This part is the live connector of a distribution block: it joins two cables from one end to two from the other and carries 760 A. Datum: centre of the flat seat it rests on.

Cables are copper or aluminium, 5.9 to 20.7 mm over the strands, stripped 35 mm, and must be seen to be home from the front. Each is clamped from the front by a 3/4-16 UNF screw, 27 mm long with an R11 domed tip, at 42.4 N m (about 11 kN). With its tip clear of the cable space, a screw may reach 55 mm above the seat.

The seat has two cross keyways at 25 mm centres, 4.3 mm wide at the narrowest and 5.5 deep with R2 floors; they must take the torque. Side ribs leave 59.7 mm. Two M5 x 25 pan heads, 9.5 across, 32 mm apart across the middle, enter threads 12 mm deep in the seat.

Panel screws 60.35 mm from centre at each end must stay reachable. Mass: under 300 g. 20,000 a year.

About 90 cm³ of metal is needed round the cables and threads. That is 240 g in aluminium but 800 g in copper, so the lug is 6061-T6, tin plated for both kinds of cable.

At this volume an extruded U section pays. It brings the channel and the two 4 x 3.5 mm keys for nothing, and the lug is sawn to 58.7 mm.

The bores are 22.5 mm across and 35 mm deep, and end in a web. They break 0.85 mm into the 12.7 mm channel, where the cable end can be seen. The channel also takes the 9.5 mm screw heads. The web is 15.3 mm thick, so an M5 x 25 screw enters its thread by 9.7 mm. At the bore ends 532 mm² remains, which is 1.43 A/mm².

The roof over each bore is 8.75 mm at its thinnest and holds the clamping thread. A screw just clear of the bore reaches 54.3 mm above the seat.

The model, in build123d:

```python
"""Lug."""

from math import radians, tan
from build123d import *

LUG_L, LUG_W, LUG_H, LUG_R = 81, 58.7, 36, 0.6
CHANNEL_W, WEB = 12.7, 15.3
KEY_W, KEY_H, KEY_PITCH = 4, 3.5, 25  # keys under the lug
PORT_PITCH, PORT_Z = 29.5, 16
PORT_D, PORT_DEPTH, PORT_MOUTH = 22.5, 35, 24.5  # 4 AWG to 500 kcmil class B, stripped 35
PILOT_D, POINT_ANGLE = 6, 140
CLAMP_PITCH, CLAMP_MOUTH = 48, 22
PORT_MOUTH_ANGLE, CLAMP_MOUTH_ANGLE = 90, 120
THREAD_D = 19.05
FIX_PITCH, FIX_HOLE_D = 32, 5.5
UNDER_PLANE = (Align.CENTER, Align.CENTER, Align.MAX)
PORTS = [(side * PORT_PITCH / 2, 0) for side in (-1, 1)]
CLAMPS = [(x, end * CLAMP_PITCH / 2) for x, _ in PORTS for end in (-1, 1)]
FIXINGS = [(side * FIX_PITCH / 2, 0) for side in (-1, 1)]


def point_length(d, angle=POINT_ANGLE):
    """Height of a drill's or countersink's cone."""
    return d / 2 / tan(radians(angle / 2))


def lug_profile():
    """Section of the extrusion: two blocks on a web, two keys under it."""
    with BuildSketch() as profile:
        Rectangle(LUG_L, LUG_H, align=(Align.CENTER, Align.MIN))
        with Locations((0, WEB)):
            Rectangle(CHANNEL_W, LUG_H, align=(Align.CENTER, Align.MIN), mode=Mode.SUBTRACT)
        with Locations((0, -KEY_H / 2)), GridLocations(KEY_PITCH, 0, 2, 1):
            Rectangle(KEY_W, KEY_H)
        fillet(profile.vertices(), LUG_R)
    return profile.sketch


with BuildPart() as lug:
    with BuildSketch(Plane.YZ):
        add(lug_profile())
    extrude(amount=LUG_W / 2, both=True)

    # Cable ports end in the web, which stops the cable; their front halves open into the channel
    for end in (-1, 1):
        face = Plane((0, end * LUG_L / 2, PORT_Z), x_dir=(1, 0, 0), z_dir=(0, end, 0))
        with Locations(face), Locations(PORTS):
            CounterSinkHole(PORT_D / 2, PORT_MOUTH / 2, PORT_DEPTH, PORT_MOUTH_ANGLE)
            with Locations((0, 0, -PORT_DEPTH)):
                Cone(0, PILOT_D / 2, point_length(PILOT_D), align=UNDER_PLANE, mode=Mode.SUBTRACT)

    with Locations((0, 0, LUG_H)), Locations(CLAMPS):
        CounterSinkHole(THREAD_D / 2, CLAMP_MOUTH / 2, LUG_H - PORT_Z, CLAMP_MOUTH_ANGLE)
    with Locations((0, 0, WEB)), Locations(FIXINGS):
        Hole(FIX_HOLE_D / 2)

result = lug.part
```
